Air and dirt enter a robot vacuum through a mouthpiece in its floor plate, which also has to clamp the flexible lip behind it. The datum is the centre of the opening, y forward, heights above the ground, all in mm. The floor plate lies from 6 to 7.3 and has an opening of 46.6 x 8.6. The lip's head, 54 long, 4 wide and 1.15 thick, lies on the plate at y -7.6 and should be squeezed by about 0.15. Posts of 5.2 diameter with 2.1 pilots stand at (±16, -21), tops at 14. Above, the dust box has an inlet of 44 x 6, r2, in its underside at 10.9, to be sealed with foam; its rear wall is at y -14. Crumbs of 4 must enter from the front, and tile edges of 0.8 must pass below. About 1.5 l/s flows. Build rate: 200,000 a year.

The mouth should be low for air speed yet open to crumbs, so I rake it by 20°. Its rear lip is 2 mm above the ground and its front 4.6 mm, which lets a 4 mm crumb in and still clears tile edges. The slot repeats the box's inlet, 44 x 6 mm; at 1.5 l/s the air moves at 5.8 m/s.

ABS walls of 1.2 mm pass through the floor with 0.1 mm of play. A plate from 8.3 to 9.5 spreads over the lip's head. It stands 1.0 mm above the floor, so the 1.15 mm head is squeezed by 0.15. The same plate gives the foam a flat seat, 1.4 mm below the box.

The posts are taller than the plate, so two hollow caps go over them and take the screws at height 16. They stand 3 mm behind the box. The piece draws up and down only, with the slot's core closing on the raked mouth.

The model, in FreeCAD:

```python
"""Nozzle. The origin is on the ground, 3 mm in front of the opening's centre, which is at y = -3."""

import math
import FreeCAD as App
import Part
from FreeCAD import Vector

WALL = 1.3
THIN = 1.2
DRAFT = 0.6
CLEAR_D = 2.9
BOSS_D = 5.2
Z_BOTTOM = 6
Z_FLOOR = Z_BOTTOM + WALL
NOZZLE_Y, SLOT, SLOT_R, Z_NOZZLE, Z_NOZZLE_PLATE = -3, (44, 6), 2, 2, Z_FLOOR + 1
NOZZLE_RAKE = 20  # the mouth rises toward the front, where crumbs of 4.5 mm pass under it
NOZZLE_SCREWS, Z_NOZZLE_BOSS = [(-16, -24), (16, -24)], 14
SCRAPER_Y = -10.6
SCRAPER_L = 54
FOAM_W = 3.5


def lean(height, taper=DRAFT):
    return abs(height) * math.tan(math.radians(taper))


def oblong(x0, x1, y0, y1, r, z):
    """Wire of a rectangle with rounded corners at height z."""
    corners = [(x1 - r, y1 - r), (x0 + r, y1 - r), (x0 + r, y0 + r), (x1 - r, y0 + r)]
    starts = [(x1 - r, y1), (x0, y1 - r), (x0 + r, y0), (x1, y0 + r)]
    ends = [(x0 + r, y1), (x0, y0 + r), (x1 - r, y0), (x1, y1 - r)]
    edges = []
    for i in range(4):
        edges.append(Part.makeCircle(r, Vector(*corners[i], z), Vector(0, 0, 1), 90 * i, 90 * (i + 1)))
        edges.append(Part.makeLine(Vector(*starts[i], z), Vector(*ends[i], z)))
    return Part.Wire(edges)


def span(x0, x1, y0, y1, r, grow=0):
    return x0 - grow, x1 + grow, y0 - grow, y1 + grow, r + grow


def prism(outline, z0, z1, taper=DRAFT):
    """Extrudes the outline from z0 to z1, up or down, narrowing by the taper."""
    if taper:
        narrow = span(*outline, grow=-lean(z1 - z0, taper))
        return Part.makeLoft([oblong(*outline, z0), oblong(*narrow, z1)], True, True)
    return Part.Face(oblong(*outline, min(z0, z1))).extrude(Vector(0, 0, abs(z1 - z0)))


def posts(points, d, z0, z1, taper=DRAFT):
    """Round posts or holes from z0 to z1, of diameter d at z1 and wider by the taper at z0."""
    height = abs(z1 - z0)
    bases = [Vector(x, y, min(z0, z1)) for x, y in points]
    if not taper:
        return [Part.makeCylinder(d / 2, height, base) for base in bases]
    radii = (d / 2 + lean(height, taper), d / 2)[:: 1 if z1 > z0 else -1]
    return [Part.makeCone(*radii, height, base) for base in bases]


def slot_outline(grow=0):
    w, h = SLOT
    return span(-w / 2, w / 2, NOZZLE_Y - h / 2, NOZZLE_Y + h / 2, SLOT_R, grow)


MOUTH = App.Placement(
    Vector(0, NOZZLE_Y - SLOT[1] / 2 - THIN, Z_NOZZLE),
    App.Rotation(Vector(1, 0, 0), NOZZLE_RAKE),
)


def make_nozzle():
    top, cap = Z_NOZZLE_PLATE + THIN, BOSS_D + 0.3
    nozzle = prism(span(-SCRAPER_L / 2 - 2, SCRAPER_L / 2 + 2, SCRAPER_Y - 4, NOZZLE_Y + SLOT[1] / 2 + FOAM_W + 0.5, 3), Z_NOZZLE_PLATE, top, 0)
    nozzle = nozzle.multiFuse([
        prism(span(NOZZLE_SCREWS[0][0], NOZZLE_SCREWS[1][0], NOZZLE_SCREWS[0][1], SCRAPER_Y - 4, 0.5, 5), Z_NOZZLE_PLATE, top, 0),
        prism(slot_outline(2 * THIN), Z_NOZZLE_PLATE, Z_FLOOR, 0),
        prism(slot_outline(THIN), Z_FLOOR, Z_NOZZLE - 1),
    ]).removeSplitter()
    nozzle = nozzle.cut(prism(slot_outline(), top, Z_NOZZLE - 1))

    # Everything below the raked mouth goes
    below = Part.makeBox(60, 20, 10, Vector(-30, -5, -10))
    nozzle = nozzle.cut(below.transformed(MOUTH.toMatrix()))

    # Hollow caps that go over the chassis's bosses
    nozzle = nozzle.multiFuse(posts(NOZZLE_SCREWS, cap + 2 * THIN, top, Z_NOZZLE_BOSS + 2)).removeSplitter()
    for hole in posts(NOZZLE_SCREWS, cap, Z_NOZZLE_PLATE, Z_NOZZLE_BOSS):
        nozzle = nozzle.cut(hole)
    for hole in posts(NOZZLE_SCREWS, CLEAR_D, Z_NOZZLE_BOSS + 2, Z_NOZZLE_BOSS, 0):
        nozzle = nozzle.cut(hole)
    return nozzle.removeSplitter()


result = make_nozzle()
Part.show(result)
```
